This part closes the rear of a cell-culture chamber and keeps the surrounding water out. Positions are from the middle of the chamber, seen from the front.

- It meets the end of a shell of 1 mm sheet, 541 x 681 mm inside with R25 corners.
- Two upright stays tie it to the tank's rear wall. Their faces lie 16 mm behind the shell's end, at x = -105 to -90 and x = 75 to 90 mm, over z = ±285 mm.
- A 35 mm access tube passes through at x = -210, z = 255.5 mm, watertight.
- Water at 37 °C presses from behind with up to 0.07 bar.
- The chamber side is humid and is wiped with 70% ethanol, so the rear edges must be easy to clean and the joint within reach for polishing.
- Yearly need: 3,000.

A flat sheet would put the weld in the chamber's rear corner, where it is hard to polish and to wipe. I make the back a shallow drawn tray instead. Its 16 mm depth brings the joint forward on to the straight walls, and the rear edge becomes a 12 mm radius inside.

The tray is drawn from a laser-cut blank of 1 mm stainless 304, which stands water and ethanol. Its outline repeats the shell, 543 x 683 mm outside with R26 corners, so the two edges butt. A radius of twelve times the sheet is generous for the draw, and 3 mm of straight wall is left at the rim for the weld.

The stays divide the flat area. The widest strip runs from the middle of the right-hand flange to the side wall, 189 mm, and the water bends it with 0.007 x 189² / (2 x 1²) = 125 MPa, which 304 bears.

The hole for the tube is 35.2 mm, a close fit for welding. It lies wholly on the flat, 31 mm from the edge radius.

The model, in CadQuery:

```python
"""Chamber back, lying on its rear face: x is the brief's x, y is the brief's z, and z points to the front.

ROOM_Z (the middle of the chamber) and PORT_Z are heights above the floor the cabinet stands on.
"""

import cadquery as cq

ROOM_W = 541
ROOM_H = 681
ROOM_Z = 452.5
LINER = 1
COVE = 25
BACK_D = 16
PORT_X = -210
PORT_Z = 708
PORT_D = 35

port = (
    cq.Workplane("XY")
    .center(PORT_X, PORT_Z - ROOM_Z)
    .circle((PORT_D + 0.2) / 2)
    .extrude(5, both=True)
)

back = (
    cq.Workplane("XY")
    .rect(ROOM_W + 2 * LINER, ROOM_H + 2 * LINER)
    .extrude(BACK_D)
    .edges("|Z")
    .fillet(COVE + LINER)
    .faces("<Z")
    .edges()
    .fillet(BACK_D - 3)
    .faces(">Z")
    .shell(-LINER)
    .cut(port)
)

result = back
```
